A steel clamp handle needs a soft, comfortable cover that can't pull off. Positions are from the handle's front pivot, x rearward and z up; the mounting plane is at z = -32.8, and fingers must pass beneath the cover. The handle is a 2 mm channel, open downward and 8 mm wide at x = 40. Its top slopes down at 27° to (41.7, -5.4), then sweeps level by (58, -9.4). The lower edges lie at z = -13.6 from x = 49 to 62. The channel is 11 mm wide at x = 60, spreads to a 13.6 mm paddle and ends round at x = 80.3. The clamp's base reaches back to x = 31.5 and must stay clear. Hands are oily and pull with up to 150 N. Production is 200,000 covers a year.

I mould the cover straight onto the plated handle in soft PVC. The paddle is wider than the neck ahead of it, so the set plastic can't slide off and needs no glue.

The cover runs about 46 mm, from just behind the base to x = 82. It is about 1.5 mm thick over the handle's back and 2 mm beside the paddle. Its width goes from 15 mm at the waist to 17.8 mm over the paddle, which keeps an oily hand from slipping off the end. The underside stays 17.5 mm above the mounting plane for the fingers.

Filling the channel would make a thick lump of plastic, so a groove follows it underneath. The layer in the groove is a little thinner than the one on top, so the melt presses the handle down onto two 2 mm pins in the mould. These leave two small holes in the groove, out of sight. The front rim is rounded.

The part in FreeCAD (millimetres):

```python
"""Grip."""

import FreeCAD as App
import Part
from FreeCAD import Vector
from math import acos, atan2, copysign, cos, degrees, hypot, pi, radians, sin

LENGTH = 145
T, BEND_R = 2, 1  # strip of base, bar, handle and links
SEAM = 0.05  # room for the zinc in a stack that the rivets close
GAP = 2 * T + SEAM  # between the base halves, and between the handle's cheeks
TRIM = 0.1  # trimmed edges of base and handle stand so far proud, and the stop allows for both
BIG = 40  # past any outline that trims a form
PIVOT_SPAN = 26
HEEL = 11.8
EAR_R = 5.5  # round the pivots of base and bar
BAR_L = 63
BACK, BACK_SLOPE = (23.2, 4), 27  # the back's front edge stops the opening on the bar
STOP_R, STOP_ANGLE = 7.5, 80  # lands on the rear ear
CHANNEL_L, SWEEP_R = 20.8, 36  # the back runs straight, then sweeps level
FLARE = [(0, BEND_R), (5, 1.4), (10, 2.2), (16, 2.5), (24, 2.8), (32, 4.6), (42, 8)]  # length on from there, inside radius
LEGS, SPOON_X, SPOON_R = [(49, -13.6), (62, -13.6), (74, -12.9)], 73.5, 6.8  # the tang's lower edge and round end
GRIP_END = LENGTH - BAR_L
MOUTH, MOUTH_SLANT = (36.3, -6.9), 15
BEAD = [(0.3, 0.99), (0.6, 0.95), (0.8, 0.88)]  # the mouth's round rim: how far ahead, share of its size
GRIP = [(33, 11.2, -11.2, -0.8, 3.8), (40, 11.8, -13.2, -3.1, 3.8), (46, 14.2, -14.7, -6, 3.8), (51, 15.6, -15.3, -7.2, 3.8),
        (57, 15.4, -15.3, -7.8, 3.8), (63, 15, -15.3, -7.8, 3.8), (68, 16.8, -15.1, -7.8, 3.6), (72.5, 17.8, -14.9, -7.8, 3.4),
        (77, 15.8, -14.7, -7.8, 3.4), (80, 11, -14.1, -8.1, 3.2), (81.5, 6, -13.1, -8.9, 2.6), (GRIP_END, 2.2, -11.8, -10.2, 2)]
GROOVE = [(32, 1.8, -24, -4.2, 3), (41, 2, -24, -8.8, 3), (48, 4, -22, -11.2, 2.5), (56, 5.6, -21, -12.6, 2.5),
          (64, 6, -21, -12.6, 2.5), (72, 8, -21, -12.6, 2.5), (77, 7, -21, -13.2, 2.5), (80, 4, -21, -15, 2)]
PIN_D, PIN_X, PIN_TOP = 2, (58, 73), -10.5  # the pins leave two holes in the groove
MAX_DEGREE = 8  # of the lofts


def polar(origin, length, angle):
    return origin[0] + length * cos(radians(angle)), origin[1] + length * sin(radians(angle))


def rounded_section(width, height, r):
    """A rounded rectangle across X that hangs from the origin."""
    y, low, bend = width / 2 - r, r - height, r * sin(radians(45))

    def line(*points):
        return Part.LineSegment(*[Vector(0, *p) for p in points]).toShape()

    def arc(*points):
        return Part.Arc(*[Vector(0, *p) for p in points]).toShape()

    return Part.Wire([
        line((-y, -height), (y, -height)),
        arc((y, -height), (y + bend, low - bend), (y + r, low)),
        line((y + r, low), (y + r, -r)),
        arc((y + r, -r), (y + bend, bend - r), (y, 0)),
        line((y, 0), (-y, 0)),
        arc((-y, 0), (-y - bend, bend - r), (-y - r, -r)),
        line((-y - r, -r), (-y - r, low)),
        arc((-y - r, low), (-y - bend, low - bend), (-y, -height)),
    ])


def handle_form(wall):
    """What the handle is pressed round, up to its inner face (wall = 0) or its outer face (wall = T)."""
    centre = polar(polar(BACK, CHANNEL_L, -BACK_SLOPE), SWEEP_R, 90 - BACK_SLOPE)
    sweep_l = SWEEP_R * radians(BACK_SLOPE)
    sections = []
    for along, r in FLARE:
        slope = BACK_SLOPE * max(1 - along / sweep_l, 0)
        x, z = polar(centre, SWEEP_R + T - wall, -90 - slope)
        section = rounded_section(GAP + 2 * (r - BEND_R + wall), BIG + 2 * wall, r + wall)
        section.Placement = App.Placement(Vector(x + max(along - sweep_l, 0), 0, z), App.Rotation(Vector(0, 1, 0), slope))
        sections.append(section)
    flare = Part.makeLoft(sections, True, False, False, MAX_DEGREE)
    back = App.Rotation(Vector(0, 1, 0), BACK_SLOPE).multVec(Vector(-CHANNEL_L - BIG, 0, 0))
    return flare.fuse(Part.Face(sections[0]).extrude(back))


def handle_side():
    """The handle's side view from the stop to the rear end."""
    stop = polar((PIVOT_SPAN, -HEEL), EAR_R + 2 * TRIM - STOP_R, STOP_ANGLE)
    dx, dz = LEGS[0][0] - stop[0], LEGS[0][1] - stop[1]
    foot = polar(stop, STOP_R, degrees(atan2(dz, dx) + acos(STOP_R / hypot(dx, dz))))
    outline = [foot, *LEGS, (GRIP_END, LEGS[-1][1]), (GRIP_END, BIG), (foot[0], BIG), foot]
    side = Part.Face(Part.makePolygon([Vector(x, -BIG, z) for x, z in outline]))
    return side.extrude(Vector(0, 2 * BIG, 0))


def handle_plan():
    right, left = Vector(SPOON_X, -SPOON_R, -BIG), Vector(SPOON_X, SPOON_R, -BIG)
    end = Part.Arc(right, Vector(SPOON_X + SPOON_R, 0, -BIG), left).toShape()
    sides = Part.makePolygon([left, Vector(-BIG, SPOON_R, -BIG), Vector(-BIG, -SPOON_R, -BIG), right])
    return Part.Face(Part.Wire([end, *sides.Edges])).extrude(Vector(0, 0, 2 * BIG))


def make_handle():
    handle = handle_form(T).cut(handle_form(0))
    return handle.common(handle_side()).common(handle_plan())


def oval_loft(rows):
    turns = [(k + 0.5) * pi / 8 for k in range(16)]
    sections = []
    for x, width, low, top, full in rows:
        oval = [[copysign(abs(v) ** (2 / full), v) for v in (sin(a), -cos(a))] for a in turns]
        curve = Part.BSplineCurve()
        curve.interpolate(Points=[Vector(x, u * width / 2, (top + low) / 2 + v * (top - low) / 2) for u, v in oval],
                          PeriodicFlag=True)
        sections.append(Part.Wire([curve.toShape()]))
    return Part.makeLoft(sections, True, False, False, MAX_DEGREE)


def grip_form():
    slant = App.Rotation(Vector(0, 1, 0), MOUTH_SLANT)
    behind = Part.makeBox(2 * BIG, 2 * BIG, 2 * BIG, Vector(0, -BIG, -BIG))
    behind.Placement = App.Placement(Vector(MOUTH[0], 0, MOUTH[1]), slant)
    form = oval_loft(GRIP).common(behind)
    mouth = min(form.Faces, key=lambda f: f.CenterOfMass.x)
    rim, centre = mouth.OuterWire, mouth.CenterOfMass
    rims = [rim]
    for ahead, share in BEAD:
        rims.append(rim.scaled(share, centre).translated(slant.multVec(Vector(-ahead, 0, 0))))
    return form.fuse(Part.makeLoft(rims, True, False, False, MAX_DEGREE))


def grip_hollow():
    pins = [Part.makeCylinder(PIN_D / 2, 2 * T, Vector(x, 0, PIN_TOP - 2 * T)) for x in PIN_X]
    return oval_loft(GROOVE).multiFuse(pins)


grip = grip_form().cut(grip_hollow()).cut(make_handle())

result = grip
Part.show(result)
```
